The hollow yoke that carries a slicing head is open underneath, 248 mm long between its end cheeks and 50 mm wide over its walls. The middle named below is the head's: it lies 126 mm from the cheek on the operator's left and 122 mm from the other. This part closes it. Three leads of 4 to 6 mm, two of them with moulded plugs 15 mm thick and 32 mm long, enter through one cheek and have to be turned upward by hand to an opening above the middle, 3 to 20 mm from the operator's edge. Afterwards a thin deflector is screwed on from below with two M3 screws, 60 mm either side of the middle and 32 mm from the operator's edge. It lies flat against the underside from 21 to 44 mm from that edge and covers 87 mm each way from the middle. Meat juice and fat hit the underside. 150 yokes are made each year.

A flat strip of 304, laser-cut to 248 × 50 mm, closes the yoke and is welded to its walls. That turns the open channel into a box, which is much stiffer in twist.

I make it 3 mm thick so that the two deflector screws find six turns of M3 thread in the plate itself. Nuts inside a closed yoke would be hard to hold.

A slot 17 mm wide and 100 mm long lies about the head's middle, 2 mm to the right of the strip's own. It passes a 15 mm plug, and fingers can push the leads up through it. The opening above lies 22 mm nearer the operator, centre to centre, so they push forward as well as up. It runs from 25 to 42 mm from the operator's edge, inside the deflector's flat part, so it is covered once the deflector is on. Its ends stay 8.5 mm clear of the screw holes.

Covered is not sealed. At the rear the deflector laps the slot by only 2 mm, and metal on metal would let juice and fat creep into the yoke, where nobody can clean. So the deflector's flat part is bedded in food-grade silicone when it is screwed on, with the joint filled all round. The two screws are set in it too, as their holes also lead into the yoke. Whoever takes the deflector off to reach the leads has to scrape off the old silicone and bed it afresh.

The part in build123d (millimetres):

```python
"""Yoke floor, drawn in its place on the machine: the head's middle is x = 0, the operator's edge y = -337, the underside z = 917."""

from functools import cache, wraps
from build123d import *

PLATE = 3
ARM_FRONT = -337
YOKE_LOW = 920
YOKE_BACK = -287
YOKE_L = -126
YOKE_R = 122
DEFLECTOR_SCREWS = [(-60, -305), (60, -305)]
CUT = Mode.SUBTRACT


def piece(make):
    """Builds a piece once, and labels it with its name."""
    @cache
    @wraps(make)
    def labelled():
        part = make()
        part.label = make.__name__[5:].replace("_", " ").capitalize()
        return part
    return labelled


def outline(points):
    """A polygon; a third number rounds that corner."""
    with BuildSketch() as sketch:
        Polygon(*[p[:2] for p in points], align=None)
        for u, v, radius in (p for p in points if len(p) > 2 and p[2]):
            fillet(sketch.vertices().sort_by_distance((u, v, 0))[0], radius)
    return sketch.sketch


def rect(u0, u1, v0, v1, r=0):
    return [(u0, v0, r), (u1, v0, r), (u1, v1, r), (u0, v1, r)]


def circles(d, points):
    with BuildSketch() as sketch:
        with Locations(*points):
            Circle(d / 2)
    return sketch.sketch


def slots(w, length, points, turn=0):
    with BuildSketch() as sketch:
        with Locations(*points):
            SlotOverall(length, w, rotation=turn)
    return sketch.sketch


def lay(plane, shape, a, b, mode=Mode.ADD):
    """Extrudes a sketch or outline from a to b above a plane."""
    sketch = outline(shape) if isinstance(shape, list) else shape
    extrude(plane.offset(a) * sketch, amount=b - a, dir=plane.z_dir, mode=mode)


def slab(axis, a, b, shape, mode=Mode.ADD):
    """Extrudes a sketch or outline from a to b along an axis."""
    a, b = sorted((-a, -b) if axis == "y" else (a, b))
    lay({"x": Plane.YZ, "y": Plane.XZ, "z": Plane.XY}[axis], shape, a, b, mode)


def holes(axis, a, b, d, points=((0, 0),)):
    slab(axis, a, b, circles(d, points), CUT)


@piece
def make_yoke_floor():
    with BuildPart() as part:
        slab("z", YOKE_LOW - PLATE, YOKE_LOW, rect(YOKE_L, YOKE_R, ARM_FRONT, YOKE_BACK))
        holes("z", YOKE_LOW - PLATE, YOKE_LOW, 3, DEFLECTOR_SCREWS)
        slab("z", YOKE_LOW - PLATE, YOKE_LOW, slots(17, 100, [(0, DEFLECTOR_SCREWS[0][1] + 1.5)]), CUT)  # to turn the three leads upward; the deflector, bedded in food-grade silicone, shuts it
    return part.part


result = make_yoke_floor()
```
